A welding cart's cabinet needs a right-hand front door through which the power source's display can be read; with x from the cabinet's middle and z from the floor, the display covers x 210 to 410 and z 743 to 853, 186 mm behind the door's outer plane. The door fills the space between another door's edge at x = -2 and a fixed panel at x = 515, in the same outer plane, with frame rails 22 mm behind that plane at z 173 to 213 and 928 to 968. Two hinges take M5 screws at x = 498, 16 mm above and below z = 285.5 and 855.5, a bow handle takes M6 screws at x = 45, z = 505 and 625, and a magnetic catch pulls at x = 50, z = 940; the door must also let out 85 m³/h of air below 2 m/s, and 100 are made yearly.

The magnetic catch needs steel. I take 1.5 mm DC01, laser-cut and folded on all four edges into a shallow tray, which keeps so large a sheet flat. The 18 mm flanges clear the rails behind by 4 mm. The door measures 511.5 x 768 mm, with gaps of 4 mm to its neighbour and 1.5 mm to the fixed panel.

The window is 358 x 439 mm with 40 mm corners, and shows the whole display to an eye level with it. It leaves 76 to 78 mm of sheet at both sides and 30 mm above. That holds the hinge and handle screws and still gives a pane a border to be stuck to from inside. I ask the pane's designer for a pane of 382 x 463 mm, which laps the sheet by 12 mm all round.

For someone who stands, the window must end well above the display. An upper edge at z = 878, 25 mm above the display, would hide all above z = 744, nearly the whole display, from an eye 1600 mm up and 1 m from the door. So I put this edge at z = 925, just below the rail behind. The whole display then shows to a standing reader from 1.8 m away; nearer by, one has to stoop. From 1 m the upper half, above z = 799, is still hidden.

Below the window are fifteen 75 x 14 mm slots in three columns. Their 15,100 mm² pass 85 m³/h at 1.6 m/s. The lowest row stays just above the bottom rail, so the rail doesn't block it.

The part in FreeCAD (millimetres):

```python
"""Window door."""

import FreeCAD as App
import Part
from FreeCAD import Vector
import math

LENGTH = 1420
CORNER = 150
END_X = LENGTH / 2
FOLD_X = END_X - CORNER
CORNER_FLAT = 45
BOTTOM, UNDER_TOP = 170, 968
SHEET, BEND_R = 1.5, 1.5
FLOOR_T = 3
FLOOR = BOTTOM + FLOOR_T
MID_Z = (FLOOR + UNDER_TOP) / 2
FLANGE = 18
HINGE_X = FOLD_X - CORNER_FLAT
HINGE_Z = (MID_Z - 285, MID_Z + 285)
HINGE_HOLES = (17, 32)
DOOR_X, DOOR_Z = (2, HINGE_X - 1.5), (187, 955)
VENT = (75, 14)
DOOR_VENTS = [(x, z) for x in (120, 257, 394) for z in range(225, 426, 50)]
WINDOW_AT, WINDOW, WINDOW_R = (257, 705.5), (358, 439), 40  # up to z = 925, for a reader who stands
PULL_AT = (45, 565)
PULL_PITCH = 120
CLEAR = {2.5: 2.9, 3: 3.4, 4: 4.5, 5: 5.5, 6: 6.6, 8: 9}

HINGE_SCREW_Z = [z + s * HINGE_HOLES[1] / 2 for z in HINGE_Z for s in (-1, 1)]
BEND_ZONE = SHEET + BEND_R
THROUGH = Vector(0, 3 * SHEET, 0)  # cuts start one sheet in front of the door


def holes(places, d):
    return [Part.makeCylinder(d / 2, THROUGH.Length, Vector(x, -SHEET, z), Vector(0, 1, 0)) for x, z in places]


def vents(places):
    length, width = VENT
    r = width / 2
    h = length / 2 - r
    slots = []
    for x, z in places:
        def at(u, v):
            return Vector(x + u, -SHEET, z + v)

        wire = Part.Wire([
            Part.LineSegment(at(-h, -r), at(h, -r)).toShape(),
            Part.Arc(at(h, -r), at(h + r, 0), at(h, r)).toShape(),
            Part.LineSegment(at(h, r), at(-h, r)).toShape(),
            Part.Arc(at(-h, r), at(-h - r, 0), at(-h, -r)).toShape(),
        ])
        slots.append(Part.Face(wire).extrude(THROUGH))
    return slots


def flanged(a, b):
    """The section, in XY, of a sheet from x = a to b with a flange bent up at each end."""
    t, c = SHEET, BEND_ZONE
    outer = c * (1 - math.sqrt(0.5))
    inner = c - BEND_R * math.sqrt(0.5)

    def line(p, q):
        return Part.LineSegment(Vector(*p), Vector(*q)).toShape()

    def arc(p, m, q):
        return Part.Arc(Vector(*p), Vector(*m), Vector(*q)).toShape()

    return Part.Face(Part.Wire([
        line((a, FLANGE), (a, c)),
        arc((a, c), (a + outer, outer), (a + c, 0)),
        line((a + c, 0), (b - c, 0)),
        arc((b - c, 0), (b - outer, outer), (b, c)),
        line((b, c), (b, FLANGE)),
        line((b, FLANGE), (b - t, FLANGE)),
        line((b - t, FLANGE), (b - t, c)),
        arc((b - t, c), (b - inner, inner), (b - c, t)),
        line((b - c, t), (a + c, t)),
        arc((a + c, t), (a + inner, inner), (a + t, c)),
        line((a + t, c), (a + t, FLANGE)),
        line((a + t, FLANGE), (a, FLANGE)),
    ]))


PULL_SCREW_Z = [PULL_AT[1] + s * PULL_PITCH / 2 for s in (-1, 1)]


def make_window_door():
    """Hinged at +x."""
    (x0, x1), (z0, z1) = DOOR_X, DOOR_Z

    section = flanged(x0, x1)
    section.translate(Vector(0, 0, z0 + BEND_ZONE))
    sides = section.extrude(Vector(0, 0, z1 - z0 - 2 * BEND_ZONE))

    section = flanged(z0, z1)
    section.Placement = App.Placement(Vector(x1 - BEND_ZONE, 0, 0), App.Rotation(Vector(0, 1, 0), -90))
    ends = section.extrude(Vector(-(x1 - x0 - 2 * BEND_ZONE), 0, 0))

    part = sides.fuse(ends).removeSplitter()

    cuts = vents(DOOR_VENTS)
    cuts += holes([(HINGE_X - HINGE_HOLES[0], z) for z in HINGE_SCREW_Z], CLEAR[5])
    cuts += holes([(PULL_AT[0], z) for z in PULL_SCREW_Z], CLEAR[6])

    corner = Vector(WINDOW_AT[0] - WINDOW[0] / 2, -SHEET, WINDOW_AT[1] - WINDOW[1] / 2)
    window = Part.makeBox(WINDOW[0], THROUGH.Length, WINDOW[1], corner)
    upright = [e for e in window.Edges if e.BoundBox.YLength > SHEET and e.BoundBox.XLength < 1 and e.BoundBox.ZLength < 1]
    cuts.append(window.makeFillet(WINDOW_R, upright))

    return part.cut(cuts).removeSplitter()


result = make_window_door()
Part.show(result)
```
